- Seals the tilt shaft of an outdoor camera head where it leaves the housing wall.
- Datum: outer face of the wall; inward is positive.
- The wall has a Ø11 recess, 1.2 mm deep, with a Ø5.3 shaft hole in its floor.
- The shaft is stainless, Ø4.99, and turns at up to 60°/s. Bearings inside carry it, so this part must never touch it.
- A clamp turns with the shaft; its face is 2.0 mm outside the wall.
- Rain, dust and hose jets from outside.
- No load beyond the seal's own friction.
- Quantity: 400 a year.

A 5 × 1 O-ring needs a groove 1.3 mm wide, and a lip to hold it in. The recess is only 1.2 mm deep, so the gland is 2.2 mm long and stands 1.0 mm proud of the wall. That still leaves 1.0 mm to the turning clamp.

The groove is open at the inner end, where the recess floor closes it. A plain boring cut makes it, and the ring is laid in before the gland goes home. At Ø6.7 it squeezes the 1 mm cord by about 15% on the shaft.

The outer lip is 0.9 mm thick with a Ø5.3 bore, 0.15 mm clear of the shaft all round.

I turn it from aluminium 6061-T6 and anodise it. The Ø10.96 outside leaves a thin gap for retaining compound, which both fixes and seals it.

CAD program (CadQuery, mm):

```python
"""Tilt gland. Z points inward; z = 0 is the outer end, 1.0 mm outside the wall's face."""

import cadquery as cq

SEAL_GROOVE_W = 1.3
SEAL_GROOVE_DEPTH = 0.85
TILT_D = 5
GLAND_D = 11
GLAND_T = 2.2
SHAFT_HOLE_D = 5.3


def half_section(*points):
    """A turned profile from (diameter, z) corners."""
    return cq.Workplane("XZ").polyline([(d / 2, z) for d, z in points]).close()


def gland_profile():
    """Outside and bore, each from the O-ring's side, as (diameter, z)."""
    groove_d, d, floor = TILT_D + 2 * SEAL_GROOVE_DEPTH, GLAND_D - 0.04, GLAND_T - SEAL_GROOVE_W
    return [(d - 0.2, GLAND_T), (d, GLAND_T - 0.2), (d, 0)], [(groove_d, GLAND_T), (groove_d, floor), (SHAFT_HOLE_D, floor), (SHAFT_HOLE_D, 0)]


outside, inside = gland_profile()
gland = half_section(*outside, *inside[::-1]).revolve(360, (0, 0, 0), (0, 1, 0))

result = gland
```
